A robot arm stands outside the end wall of a steel cabinet, on a shelf level with the deck. Design the shelf; 100 are needed a year. The datum is the arm's upright axis, with x pointing away from the cabinet.

- The deck ends at x -133, and the tops are flush.
- Two steel gussets, 8 mm thick with outer faces at y ±140, carry the shelf from below along its whole length.
- The arm's foot is 218 mm across, with a connector box out to x 125. It has four M10 screws on a 194 mm circle at 45°, and two 6 mm dowels at y ±97.
- The foot is open inside, 164 mm wide. A power harness, a 6.4 mm signal cable and a 4 mm hose come up through it.
- A cable cover screws on from below with two M5 at x 75, y ±95.
- Loads: 400 N m of tilt in any direction, 400 N m of twist, 420 N of weight. Tilt at the shelf is multiplied at the tool, so stiffness counts most.

Stiffness decides the thickness. I take 20 mm S235, laser-cut, drilled and welded to the gussets. Bending stiffness goes with the cube, so 20 mm is 2.4 times as stiff as 15 mm.

Stress is low. A sideways tilt of 400 N m puts 400 / 0.272 = 1,470 N on each gusset, 67 mm outside the screw line: 99 N m. Less two screw holes, the section there is 240 x 20² / 6 = 16,000 mm³, which gives 6 MPa.

The plate is 260 x 280 mm, from the deck's edge to 2 mm past the connector box, and as wide as the gussets. M10 threads run through its full thickness, two diameters, so no nuts are needed underneath. The dowel holes are reamed 0.03 mm under size to grip the pins. A 110 mm bore passes the cables and leaves 37 mm of plate between its edge and the M10 holes. The M5 threads are blind, 9 mm deep from below.

The model, in CadQuery:

```python
"""Overhang."""

import cadquery as cq

FOOT_PCD = 194
FOOT_DOWEL_R = 97
PITCH = 0.8
DOWEL_GRIP = 0.03
REAR = -133
SHELF_X, SHELF_HALF, SHELF_T, SHELF_BORE = 127, 140, 20, 110

DUCT_X = 62
DUCT_GAUGE = 13
DUCT_SCREWS = (-95, 95)

duct_screw_places = [(DUCT_X + DUCT_GAUGE, y) for y in DUCT_SCREWS]

plate = (
    cq.Workplane("XY")
    .moveTo((REAR + SHELF_X) / 2, 0)
    .rect(SHELF_X - REAR, 2 * SHELF_HALF)
    .extrude(SHELF_T)
    .edges("|Z and >X")
    .fillet(2)
)

plate = (
    plate
    .pushPoints([(0, 0)])
    .circle(SHELF_BORE / 2)
    .cutThruAll()
    .polarArray(FOOT_PCD / 2, 45, 360, 4)
    .circle(10 / 2)
    .cutThruAll()
    .pushPoints([(0, FOOT_DOWEL_R), (0, -FOOT_DOWEL_R)])
    .circle((6 - DOWEL_GRIP) / 2)
    .cutThruAll()
    .pushPoints(duct_screw_places)
    .circle(5 / 2)
    .cutBlind(9)
    .pushPoints(duct_screw_places)
    .circle((5 - PITCH) / 2)
    .cutBlind(9 + 2 * PITCH)
)

result = plate
```
